This rail closes the top of an open frame wall behind a person's shoulders. Everything is measured from its middle.

- Posts, 20 x 20, stand at both ends with their inner faces at 130. Each has a 5.5 hole on the rail's axis.
- A 20 x 40 upright ends against its underside, with M5 threads at 10 to each side, open upward.
- Corner braces pull on the underside at 113 to each side, with M5 screws.
- A helmet's frame stands on the top face, with M5 screws at 86 to each side. These places may shift a little.

The trunk's drive can put up to 300 N along the rail; helmet and frame weigh a few kilograms. Indoors, light, one a year.

The load is small: 300 N along a bar of this size is hardly felt. The joints decide the section. Slotted 20 x 20 profile in 6063-T6 lies flush with the posts, and its slots take M5 nuts above and below, so the braces and the helmet's frame can be shifted before they are tightened.

It is sawn to 260, exactly between the posts. Its core is tapped M5 at both ends, 12.5 deep. A 30 mm screw through a 20 mm post and its washer reaches 8.8 mm into it.

Two 5.5 mm holes run down through the rail at 10 to each side, for the screws into the upright. Large washers on top bridge the slot, so the heads don't pull into it.

The model, in CadQuery:

```python
"""Pack top rail. It runs along z, with its middle at the origin; x is up."""

import cadquery as cq

CLEAR = {3: 3.4, 4: 4.5, 5: 5.5, 6: 6.6, 8: 9}  # clearance holes

# The slotted aluminium profile
SIZE = 20
SLOT = 6.2
LIP = 1.8
ROOM = 11
FLOOR = 4.5
WEB = 1.2
CORNER = 1.5
CORE = 4.2
CORE_THREAD = 5
CORE_TAP = 2.5  # depth of a tapped core, in diameters

PACK_X = 140
PACK_CELLS = (-SIZE / 2, SIZE / 2)

start, end = SIZE / 2 - PACK_X, PACK_X - SIZE / 2
half, under = SIZE / 2, SIZE / 2 - LIP
flank = [(SLOT / 2, half), (SLOT / 2, under), (ROOM / 2, under),
         (ROOM / 2, ROOM / 2 + WEB), (FLOOR - WEB, FLOOR)]

result = (
    cq.Workplane("XY", origin=(0, 0, start))
    .rect(SIZE, SIZE)
    .extrude(end - start)
    .edges("|Z")
    .fillet(CORNER)
)

slot = (
    cq.Workplane("XY", origin=(0, 0, start))
    .polyline(flank[::-1] + [(-x, y) for x, y in flank])
    .close()
    .extrude(end - start)
)
for turn in (0, 90, 180, 270):
    result = result.cut(slot.rotate((0, 0, 0), (0, 0, 1), turn))

core = cq.Workplane("XY", origin=(0, 0, start)).circle(CORE / 2).extrude(end - start)
result = result.cut(core)

spine_holes = (
    cq.Workplane("YZ")
    .pushPoints([(0, z) for z in PACK_CELLS])
    .circle(CLEAR[5] / 2)
    .extrude(SIZE / 2, both=True)
)
result = result.cut(spine_holes)

for z, way in ((start, 1), (end, -1)):
    tapped = cq.Workplane("XY", origin=(0, 0, z)).circle(CORE_THREAD / 2).extrude(way * CORE_TAP * CORE_THREAD)
    result = result.cut(tapped)
```
